Design the bladed wheel of a hand-sized fan, turning at up to 4,500 rpm, clockwise seen from the front, on a 2 W motor. The datum is the rear face of the motor's rotor cup, 20 mm across and 5 mm long towards the front. Behind it projects a 2 mm shaft, 3 mm long, with a flat that leaves 1.6 mm. Air must move from back to front. Fixed parts stand 5.4 mm behind the datum, 6 mm ahead of it, and 31.2 mm from the axis. The rear outer corner of this space is rounded by 4.5 mm. At the front a lead cover cuts the corner at 45°, from 28.3 mm radius at 6 mm ahead to 31.4 mm at 2.9 mm. Keep 1 mm clear of everything. The motor's bearing should see no fitting force and little imbalance. 200,000 a year, indoors.

To spare the bearing, the hub slides freely over the cup, 0.05 to 0.2 mm larger, and is bonded there. I mould it in clear PC, so that light can cure the adhesive through the wall. A D-shaped hole on the shaft's flat carries the torque, 2 W / 471 rad/s = 0.004 N·m, together with the bond.

The wheel is 59 mm across. Seven blades each span 43° of the 51.4° available, so they never overlap seen along the axis and the mould opens without slides. Eight would leave 2°, or 0.4 mm of steel at the hub.

Each blade rises 6.6 mm at the root and 4.5 mm at the tip, so it is steep, about 38°, where it moves slowly and flat, about 12°, where it moves fast. The tips lean forward by 29°. A 3.5 mm radius on the trailing tip keeps about 1 mm to the lead cover. The blades are 1.3 mm thick along the axis. A gate in the middle of the hub fills them alike, for balance.

The part in FreeCAD (millimetres):

```python
"""Impeller. z runs along the axis towards the front; the datum, the rear face of the rotor's cup, is at z = 7.6 (ROTOR_Z)."""

from math import cos, radians, sin, tan
import FreeCAD as App
import Part
from FreeCAD import Vector

WALL = 1.2
FIT = 0.1
FACE = 15
REAR_RIB_D = 2.2
FRONT = 19
ROTOR_D = 20
ROTOR_Z = 7.6
ROTOR_L = 5
SHAFT_D = 2
SHAFT_FLAT = 1.6
BLADES = 7
IMPELLER_R = 29.5
BLADE_T = 1.3
BLADE_SPAN = 43
BLADE_SWEEP = 29
LEAD_Z, TRAIL_Z, TIP_ROUND = (4.2, 5.5), (10.8, 10), 3.5  # heights of a blade's edges, at root and tip
HUB_R, HUB_Z = ROTOR_D / 2 + FIT + WALL, REAR_RIB_D + 1


def disc(d, z0, z1, taper=0):
    """A boss or core pin, d across at z0."""
    r = d / 2
    end_r = r - abs(z1 - z0) * tan(radians(taper))
    outline = Part.makePolygon([Vector(0, 0, z0), Vector(r, 0, z0), Vector(end_r, 0, z1), Vector(0, 0, z1), Vector(0, 0, z0)])
    return Part.Face(outline).revolve(Vector(0, 0, 0), Vector(0, 0, 1), 360)


def blade_point(r, chord):
    """A blade's back face: chord runs from 0 at the leading edge to 1 at the trailing edge."""
    out = (r - HUB_R) / (IMPELLER_R - HUB_R)
    angle = radians(BLADE_SWEEP * (1 - out) + BLADE_SPAN * chord)
    lead, trail = (root + (tip - root) * out for root, tip in (LEAD_Z, TRAIL_Z))
    return Vector(r * cos(angle), r * sin(angle), lead + (trail - lead) * chord * (0.85 + 0.15 * chord))


def blade_skin():
    points = [[blade_point(r, c / 10) for c in range(-1, 12, 2)] for r in range(10, 35, 4)]
    surface = Part.BSplineSurface()
    surface.approximate(Points=points, DegMin=1, DegMax=3, Continuity=0, Tolerance=0.01, ParamType="ChordLength")
    return surface.toShape()


def plan_point(r, chord):
    point = blade_point(r, chord)
    return Vector(point.x, point.y, 0)


def spline(points):
    curve = Part.BSplineCurve()
    curve.interpolate(points)
    return curve.toShape()


def round_tip(edge, tip_r, r, side):
    """Shorten a blade's edge and round its corner with the tip; side is 1 if the blade lies left of the edge, else -1."""
    start, high = edge.FirstParameter, edge.LastParameter
    low = (start + high) / 2
    for _ in range(50):
        u = (low + high) / 2
        along = edge.tangentAt(u)
        centre = edge.valueAt(u) + Vector(-along.y, along.x, 0) * (side * r)
        if centre.Length < tip_r - r:
            low = u
        else:
            high = u
    touch, end = edge.valueAt(u), centre * (tip_r / centre.Length)
    middle = centre + (touch + end - centre * 2).normalize() * r
    return edge.Curve.toShape(start, u), Part.Arc(touch, middle, end).toShape(), end


def blade_plan(more=0):
    """A blade seen along the axis, more mm larger all round."""
    radii = [HUB_R - 0.6, 17, 23, IMPELLER_R + more]
    lead_points, trail_points = (
        [plan_point(r, chord + way * more / (r * radians(BLADE_SPAN))) for r in radii]
        for chord, way in ((0, -1), (1, 1))
    )
    root = Part.Arc(trail_points[0], plan_point(radii[0], 0.5), lead_points[0]).toShape()
    lead, lead_round, lead_end = round_tip(spline(lead_points), radii[-1], 0.6, 1)
    trail, trail_round, trail_end = round_tip(spline(trail_points), radii[-1], TIP_ROUND, -1)
    tip = Part.Arc(lead_end, plan_point(radii[-1], 0.5), trail_end).toShape()
    return Part.Face(Part.Wire([lead, lead_round, tip, trail_round, trail, root]))


def under_blade():
    """The room behind a blade, which one half of the mould fills."""
    below = blade_skin().extrude(Vector(0, 0, -FRONT)).translated(Vector(0, 0, BLADE_T / 2))
    return blade_plan(0.25).extrude(Vector(0, 0, FRONT)).common(below)


def shaft_end(z, gap=0):
    """The motor's shaft behind its cup: a flat drives the impeller."""
    flat = Part.makeBox(SHAFT_D, 2 * SHAFT_D, FACE, Vector(SHAFT_FLAT - SHAFT_D / 2 + gap, -SHAFT_D, 0))
    return disc(SHAFT_D + 2 * gap, z, ROTOR_Z).cut(flat)


top = ROTOR_Z + ROTOR_L
blade = (
    blade_plan()
    .extrude(Vector(0, 0, FRONT))
    .common(blade_skin().extrude(Vector(0, 0, BLADE_T)))
    .fuse(under_blade().common(disc(2 * HUB_R + 0.3, HUB_Z, top, -1)))  # behind each blade the hub is drafted the other way
)

p = disc(2 * HUB_R + 0.2, HUB_Z, top, 1)
for i in range(BLADES):
    p = p.fuse(blade.rotated(Vector(0, 0, 0), Vector(0, 0, 1), i * 360 / BLADES))

result = (
    p.cut(disc(ROTOR_D + 0.22, top, HUB_Z + WALL, 1))  # slides over the rotor's cup and is bonded to it, free of strain
    .fuse(disc(SHAFT_D + 2 * WALL + 0.4, HUB_Z, ROTOR_Z, 1))
    .cut(shaft_end(HUB_Z + WALL, FIT / 2))
    .cut(disc(SHAFT_D + 0.7, ROTOR_Z, ROTOR_Z - 0.7, 45))  # with a lead-in
    .removeSplitter()
)
Part.show(result)
```
